The upper and lower skins of a drone's left wing panel meet edge to edge along the leading edge, with 0.18 mm of glue between them. Each is 1 mm polycarbonate. Something must join them from inside, because the skins form a closed box that takes 46 N m of twist from a lift rotor. The box encloses about 7,500 mm².

The panel is 1,455 mm long, and its leading edge sweeps back 129 mm over that length. At 15 mm behind the edge, the outer faces lie 15.7 mm above and 8.8 mm below the chord plane at the root, and 12.7 and 7.1 mm at the tip. Ribs fill the first and last 16 mm of the panel. The rib between them is notched to let the piece pass. A foam core begins 15.5 mm behind the edge.

It is never seen again once the wing is closed. 100 a year, with one-sided tooling.

Twist of 46 N m in a box of 7,500 mm² gives a shear flow of 46,000/(2 x 7,500) = 3.1 N/mm across the seam. A strip 0.8 mm thick carries that at 3.8 MPa, so thin sheet will do. Polycarbonate matches the skins and bonds to them in the same way.

The liner is a long U that follows the inside of the nose with 0.1 mm for glue at the very front and nearly 0.2 mm along the legs, as the seam's own glue sets each skin 0.09 mm off the chord plane. It reaches back to 15 mm behind the leading edge, just short of the core, so each skin laps on one leg. The legs spread toward the rear all the way, so the piece lifts off a one-sided tool, and its edges are then trimmed.

One length of 1,425 mm runs from rib to rib with 2 mm free at each end, measured at the leading edge. The ends are square to that edge, so at the legs' rear corners the gap is 0.7 mm at the root and 3.3 mm at the tip. A break at the middle rib would leave the seam open there. The section tapers with the wing. The first panel should be proof-loaded in twist.

The part in FreeCAD (millimetres):

```python
"""Left nose liner.

The origin is at the root end, on the chord plane and level with the legs' rear edges, 15 mm behind the leading edge.
The piece runs from there to the tip along -x; y is up and z points forward.
"""

import math

import FreeCAD as App
import Part
from FreeCAD import Vector

BOND = 0.2  # glue line round formed skins and printed seats
PANEL_SPAN, ROOT_CHORD, TIP_CHORD, TIP_SWEEP = 1455, 285, 195, 129
WING_SLOPES = (0.18, 0.10)  # upper and lower face toward the trailing edge; 15% thick
CREST, EDGE = 0.3, 0.6  # the thickest place as a share of the chord; half the trailing edge
WING_STRAIGHT = 0.62  # the faces are flat behind this share of the chord
WING_WALL = 1.0
END_RIB = 16
LINER_DEEP, LINER_WALL = 15, 0.8


def cos(degrees):
    return math.cos(math.radians(degrees))


def foil_height(y, chord, slope, straight=WING_STRAIGHT):
    """One face of an aerofoil: an elliptic nose, a parabola from the crest, and a flat run to the edge."""
    s, crest = y / chord, slope * (1 - (straight + CREST) / 2)
    if s < CREST:
        share = crest * math.sqrt(max(1 - (1 - s / CREST) ** 2, 0))
    elif s < straight:
        share = crest - slope * (s - CREST) ** 2 / (2 * (straight - CREST))
    else:
        share = slope * (1 - s)
    return share * chord + EDGE * min(s / straight, 1)


def spline(points, start, end):
    """The cubic through the points at parameters 0, 1, 2 and so on, with these derivatives at its ends."""
    first, last = points[0] + start * (1 / 3), points[-1] - end * (1 / 3)
    poles = [point * 6 for point in points[1:-1]]
    poles[0] = poles[0] - first * 1.5
    poles[-1] = poles[-1] - last * 1.5
    diagonal = [3.5] + [4.0] * (len(poles) - 2) + [3.5]
    # the inner poles solve a tridiagonal system
    for i in range(1, len(poles)):
        poles[i] = poles[i] - poles[i - 1] * (1 / diagonal[i - 1])
        diagonal[i] -= 1 / diagonal[i - 1]
    poles[-1] = poles[-1] * (1 / diagonal[-1])
    for i in reversed(range(len(poles) - 1)):
        poles[i] = (poles[i] - poles[i + 1]) * (1 / diagonal[i])
    poles = [points[0], first] + poles + [last, points[-1]]
    mults = [4] + [1] * (len(points) - 2) + [4]
    knots = [float(i) for i in range(len(points))]
    curve = Part.BSplineCurve()
    curve.buildFromPolesMultsKnots(poles, mults, knots, False, 3)
    return curve.toShape()


def foil_edge(x, lead, chord, slope, side, inset=0.0, cut=0.0, straight=WING_STRAIGHT):
    """That face as a curve across x, inset, from the leading edge to cut ahead of the trailing edge."""
    end, points = chord - cut, [Vector(x, lead + inset, 0)]
    for k in range(1, 14):
        y = end * (k / 14) ** 2
        z = foil_height(y, chord, slope, straight)
        rise = (foil_height(y + 0.01, chord, slope, straight) - z) / 0.01
        points.append(Vector(x, lead + y + inset * rise / math.hypot(1, rise), side * (z - inset / math.hypot(1, rise))))
    points.append(Vector(x, lead + end, side * (foil_height(end, chord, slope, straight) - inset * math.hypot(1, slope))))
    return spline(points, Vector(0, 0, points[1].z), Vector(0, 1, -side * slope) * (end / 7))


def foil(x, lead, chord, slopes=WING_SLOPES, inset=0.0, cut=0.0, straight=WING_STRAIGHT):
    upper, lower = (foil_edge(x, lead, chord, slope, side, inset, cut, straight) for slope, side in zip(slopes, (1, -1)))
    back = Part.LineSegment(upper.Vertexes[-1].Point, lower.Vertexes[-1].Point).toShape()
    return Part.Wire([upper, back, lower])


def wing_lead(x):
    return TIP_SWEEP * x / PANEL_SPAN


def wing_chord(x):
    return ROOT_CHORD + (TIP_CHORD - ROOT_CHORD) * x / PANEL_SPAN


def wing_body(x0, x1, inset=0.0, cut=0.0, slopes=WING_SLOPES):
    return Part.makeLoft([foil(x, wing_lead(x), wing_chord(x), slopes, inset, cut) for x in (x0, x1)], True, True)


ACROSS = App.Placement(Vector(0, 0, 0), App.Rotation(Vector(1, 0, 0), 90))  # a sketch's x and y become x and z; its z points forward
RIB_INSET = WING_WALL + BOND / 2
LEAD_SWEEP = math.degrees(math.atan(TIP_SWEEP / PANEL_SPAN))
LINER = (
    App.Placement(Vector(END_RIB + 2, wing_lead(END_RIB + 2), 0), App.Rotation(Vector(0, 0, 1), LEAD_SWEEP))
    * App.Placement(Vector(0, LINER_DEEP, 0), App.Rotation())
    * ACROSS
)  # x runs along the leading edge
LINER_LONG = (PANEL_SPAN - 2 * END_RIB - 4) / cos(LEAD_SWEEP)


def make_right_nose_liner():
    """Both skins lap on it along the leading edge."""
    to_liner = LINER.inverse().toMatrix()
    outer = wing_body(0, PANEL_SPAN, RIB_INSET, CORE_CUT).transformed(to_liner)
    inner = wing_body(-1, PANEL_SPAN + 1, RIB_INSET + LINER_WALL, CORE_CUT).transformed(to_liner)
    liner = outer.common(Part.makeBox(LINER_LONG, 60, 30, Vector(0, -30, 0)))
    return liner.cut(inner)


CORE_CUT = 24
right = make_right_nose_liner()

result = right.mirror(Vector(0, 0, 0), Vector(1, 0, 0))
Part.show(result)
```
